On a moving bridge, the cables of one chain end and those of the next begin. To change a chain without rewiring, seven lines are to part at connectors here.

- Seven bulkhead connectors, each with an M20 x 1.5 stub 8 mm long and a hexagon 24 mm across flats. Plugs are up to 26 mm across and come from above; fixed cables come from below.
- A spanner and fingers must get round each one.
- Support: the upright side of a box beam with 15 mm rounded edges. The connectors' seat lies 33 mm below the beam's underside.
- Room: 190 mm out from the beam, 150 mm along it.
- A hard pull on a plug: 200 N.
- Dusty hall, bridge in motion.
- 20 a year.

Seven connectors in two rows across the plate fit the room given. A pitch of 42 mm leaves 16 mm between 26 mm plugs, enough for fingers and a thin spanner. The first pair has only one hole, 32 mm from the beam; the others follow at 74, 116 and 158 mm. That makes the plate 175 mm long and 90 mm wide.

It is laser-cut from 6 mm S235 and bent to an L. The stubs screw into tapped holes, four turns each, so no nuts are needed among the cables below. The innermost hole's edge is only about 7 mm from the bend, which would pull it oval, so that hole is drilled after bending. A 200 N pull on the outermost plug gives about 60 MPa at the innermost hole.

The seat lies below the beam, so the leg has to reach up past the beam's edge. At 90 mm in all, it overlaps the side by 51 mm, of which 36 mm lie on the flat above the rounded edge, where it is welded.

CAD program (CadQuery, mm):

```python
"""Coupling plate."""

import cadquery as cq

END_DECK_Z = 3130
GIRDER = (100, 200, 10, 15)
GIRDER_U = 195
TRAY_ARM_H = 90  # the leg that is welded on
ARM_T = 6
ARM_R = 10
PANEL_PITCH = 42
PANEL_SOCKET = (20, 1.5, 8, 26, 24)  # M20 x 1.5 stub and its length, the body and its length
COUPLING_PLATE, COUPLING_AT = (175, 90), (340, 1600, END_DECK_Z)  # here the cables of the X chain end in sockets, and those of the Y chain begin
POWER, Z_POWER, FEEDBACK = (12, "orange rubber"), (14, "orange rubber"), (8, "green rubber")
TRUNK = (9, "grey rubber")
SIGNAL = (8, "grey rubber")
AIR = (10, "blue plastic")
HARNESS = {  # six lanes across the X chain, each with an upper and a lower cable; the numbers are those of their sockets at the far end, and aren't used here
    "rear x": ((FEEDBACK, 12), (POWER, 11)), "front x": ((POWER, 10), (FEEDBACK, 9)), "trunks": ((TRUNK, 7), (TRUNK, 8)),
    "z": ((Z_POWER, 6), (FEEDBACK, 4)), "tool": ((SIGNAL, 3), (AIR, 0)), "y": ((POWER, 2), (FEEDBACK, 1))}
COUPLED = [(name, k) for name in ("trunks", "z", "tool", "y") for k in (0, 1)][1:]  # the seven cables that go on through the Y chain


def bent_angle(reach, h):
    """A bent L along x: its floor lies on z = 0 and reaches toward +y from the upright leg."""
    bend = ARM_R + ARM_T
    return (
        cq.Workplane("YZ")
        .moveTo(0, h)
        .lineTo(0, bend)
        .tangentArcPoint((bend, 0), relative=False)
        .lineTo(reach, 0)
        .lineTo(reach, ARM_T)
        .lineTo(bend, ARM_T)
        .tangentArcPoint((ARM_T, bend), relative=False)
        .lineTo(ARM_T, h)
        .close()
    )


def coupling_spot(name, k):
    """Where a cable's socket stands on the coupling plate, in the order of the Y chain's lanes."""
    return (k - 0.5) * -PANEL_PITCH, COUPLING_AT[0] - GIRDER_U - GIRDER[0] / 2 + (list(HARNESS).index(name) - 3.5) * PANEL_PITCH


reach, w = COUPLING_PLATE
plate = (
    bent_angle(reach, TRAY_ARM_H)
    .extrude(w / 2, both=True)
    .copyWorkplane(cq.Workplane("XY"))
    .pushPoints([coupling_spot(*line) for line in COUPLED])
    .circle(PANEL_SOCKET[0] / 2)
    .cutBlind(ARM_T)
)

result = plate
```
